A wheel motor's fixed 20 mm shaft has to be held square to a robot's side plate. From the plate's outer face, positive outward, the shaft's 30 mm shoulder bears at +8 mm and a 6 mm steel washer, drawn in by an M20 nut at 150 N m, bears at -8 mm; the washer stops rotation through a 5 mm dowel, 16 mm long, at 22 mm radius. The plate, 6 or 10 mm thick, has a 56.5 mm hole and takes six M4 screws on a 130 mm circle, and a rotating cover, 120 mm in diameter, begins at +11 mm, its screw heads at +9.3 mm. The wheel brings 1.13 kN upward as far out as +123 mm, 315 N sideways at the ground 127 mm below, and 40 N m; 200 flanges a year, visible and indoors.

The shaft must never rock on its shoulder. The nut pulls with about 150 / (0.2 x 0.020) = 37.5 kN, which presses the shoulder's 313 mm² at 120 MPa. The wheel's moment there is up to 174 N m and changes that by about 100 MPa, so the joint stays closed, but only if the nut is tightened in full. The peak of about 220 MPa is well within 7075-T6.

I turn the flange in one piece: a disc of 142 mm and 8 mm thick, with a 56 mm hub that locates in the plate. The hub is 8 mm long, so the shaft has 16 mm of bore around it. Three millimetres remain to the rotating cover, and 1.3 mm to its screw heads.

The dowel takes 40 N m / 22 mm = 1.8 kN. Over the 10 mm that sits in the flange, this is 36 MPa. Its hole is 4.98 mm, for a press fit.

The paint cures cold, since an oven would soften this alloy, and the seats are masked.

The model, in CadQuery:

```python
"""Motor flange."""

import cadquery as cq

LOBE_R, MOUNT_PCD, MOUNT_PILOT = 71, 130, 56
FLANGE_T = 8
FLANGE_HUB = 8
DOWEL_AT = 22
CLEAR = {3: 3.4, 4: 4.5, 5: 5.5, 6: 6.6, 8: 9}
DOWEL_SEAT = 4.98
BORE = 20.02

pilot = (
    cq.Workplane("XY")
    .circle(MOUNT_PILOT / 2)
    .extrude(-FLANGE_HUB)
    .faces("<Z")
    .edges()
    .chamfer(1)
)

result = (
    cq.Workplane("XY")
    .circle(LOBE_R)
    .extrude(FLANGE_T)
    .edges("%CIRCLE")
    .chamfer(0.5)
    .union(pilot)
    .faces(">Z")
    .workplane(origin=(0, 0, 0))
    .hole(BORE)
)
result = result.faces(">Z").edges(cq.selectors.RadiusNthSelector(0)).chamfer(0.5)
result = result.faces("<Z").edges(cq.selectors.RadiusNthSelector(0)).chamfer(0.3)

result = (
    result.faces(">Z")
    .workplane(origin=(0, 0, 0))
    .polarArray(MOUNT_PCD / 2, 0, 360, 6)
    .hole(CLEAR[4])
    .pushPoints([(DOWEL_AT, 0)])
    .hole(DOWEL_SEAT)
)
```
